A suction hose brings concrete grit from a grinding head to a dust bin. This piece takes the hose on the bin's lid and leads the stream down inside.

Heights are from the lid's top face; the lid is 1.9 mm steel sheet.

- Hose cuff: conductive, to earth the antistatic hose; for a 38 mm spigot, 60 long; it needs 30 mm of grip, with a 9 mm band clamp, and its lower edge should stay 10 clear of the lid
- A baffle beside it shields the filter; its top edge is at -102, and the stream must leave below that
- The lid lifts 125 mm before it slides aside; the bin's rim is at -9
- 38 litres a second of air with sharp grit
- One a robot, 120 a year

Above the lid, 10 mm of clearance and 30 mm of grip make 40. Below it, the mouth must lie deeper than the baffle's edge at -102, yet clear the bin's rim when the lid is lifted 125. At -120 it does both: 18 mm below the edge, and out of the bin after a lift of 111. The piece is therefore 160 mm long.

A plain tube of 38 mm outside diameter fits the cuff over its whole length, so nothing has to be turned.

The wall is 2 mm. That leaves a 34 mm bore, where 38 l/s runs at 42 m/s and keeps the grit moving. It also suits welding to the 1.9 mm lid. Sharp grit wears the bore, and steel stands that better than a thin plastic spigot would.

S235 tube is sawn square at both ends, welded through the lid and coated with it, all but the top 30 mm of its outside. That is masked and stays bare under the cuff: paint there would part the conductive cuff from the steel, and the hose would charge up and give shocks.

The model, in build123d:

```python
"""Inlet spigot. Its lower end lies on z = 0, and the lid's top face at z = 120."""

from build123d import *

TUBE_WALL = 2
X, Y, Z = Vector(1, 0, 0), Vector(0, 1, 0), Vector(0, 0, 1)
CUT = Mode.SUBTRACT
SPIGOT_D = 38
SPIGOT_UP = 40
SPIGOT_DOWN = 120


def spot(axis, at, u, v):
    """The point (u, v) of the plane square to an axis: y, z for X; x, z for Y; x, y for Z."""
    return Vector(at, u, v) if axis == X else Vector(u, at, v) if axis == Y else Vector(u, v, at)


def rounds(axis, start, end, d, centres=((0, 0),), mode=Mode.ADD):
    """Round bosses or holes along an axis."""
    with Locations(*(Plane(spot(axis, (start + end) / 2, *c), z_dir=axis) for c in centres)):
        Cylinder(d / 2, abs(end - start), mode=mode)


outside = SPIGOT_D
bore = SPIGOT_D - 2 * TUBE_WALL
length = SPIGOT_UP + SPIGOT_DOWN

with BuildPart() as tube:
    rounds(Z, 0, length, outside)
    rounds(Z, 0, length, bore, mode=CUT)

result = tube.part
```
